When the door of a steel wall cabinet reaches 110 degrees, a flat stay stops it, and this part anchors the stay to the body. Datum: the cabinet's middle, the closed door's face and the lower edge of the door opening. The stay turns on an M5 shoulder screw, 7 mm shoulder, 3 long, upright at 70 mm right and 35 back; the stay is 2 mm thick with its underside 7 mm up. The body offers the back of its front flange, 22.7 mm behind the door face and flat from 2.4 mm below the opening's edge downward, and is 397.6 wide inside, with its floor 19.8 below that edge. The opening is 354 wide, and the backs of the side flanges beside it lie at the same depth. 50 N on the door's free edge becomes 320 N along the stay, 210 of it forward. Dusty, splashed plant room; 3,000 a year.

The pivot sits 12 mm behind the flange and above the sill, so an angle does the job: an upright leg welded to the flange and a shelf under the stay. It is 2 mm DC01, laser cut with one bend of 2 mm inside radius, and powder coated with the body.

The shelf's top lies 6.5 mm above the opening's edge. The 3 mm shoulder then leaves the 2 mm stay half a millimetre free on each side. The shelf reaches 45 mm back, 10 past the pivot, whose 5.2 mm hole takes the screw into a weld nut below. This nut must have no centring collar: an M5 collar needs a 7 mm hole, which would leave the 7 mm shoulder no seat.

The 210 N acts about 10 mm above the flat of the flange, which gives 2.2 N m in the leg. Even if only 40 mm of its length shares this, the stress is about 80 MPa, below the steel's yield. The angle is 394 mm long, so it can be welded to the side flanges as well as to the sill.

The model, in OpenSCAD:

```openscad
// Stay bracket. x runs right from the cabinet's middle and y back from the closed door's face;
// z = 0 is the stay's underside, 7 mm above the lower edge of the door opening.

$fn = 96;

SHEET = 1.2;  // thickness of the body's front flange
FACE_Y = 21.5;
STAY_T = 2;
SHOULDER = 3;
STAY_BRACKET = 394;
STAY_AT = [70, 35];

eps = 0.01;

function arc(centre, r, from, to, steps = $fn / 4) =
    [for (i = [0 : steps])
        let (a = from + (to - from) * i / steps)
        centre + r * [cos(a), sin(a)]];

// Section of a bent sheet about its middle line: from the corner at [y, z]
// one side runs out to y = reach, the other down to z = foot.
module folded(y, z, reach, foot, thickness, radius) {
    middle_r = radius + thickness / 2;
    centre = [y + middle_r, z - middle_r];
    polygon(concat(
        [[reach, z + thickness / 2]],
        arc(centre, radius + thickness, 90, 180),
        [[y - thickness / 2, foot], [y + thickness / 2, foot]],
        arc(centre, radius, 180, 90),
        [[reach, z - thickness / 2]]
    ));
}

// A shelf for one of the stay's pins; the upright leg is welded on at y = back.
module make_angle(length, back, reach, leg) {
    y = back + STAY_T / 2;
    z = -SHOULDER / 2;
    rotate([90, 0, 90])
        linear_extrude(length, center = true)
            folded(y, z, reach, z + leg, STAY_T, STAY_T);
}

difference() {
    make_angle(STAY_BRACKET, FACE_Y + SHEET, STAY_AT.y + 10, -22);
    translate([STAY_AT.x, STAY_AT.y, -SHOULDER / 2 - STAY_T / 2 - eps])
        cylinder(d = 5.2, h = STAY_T + 2 * eps);
}
```
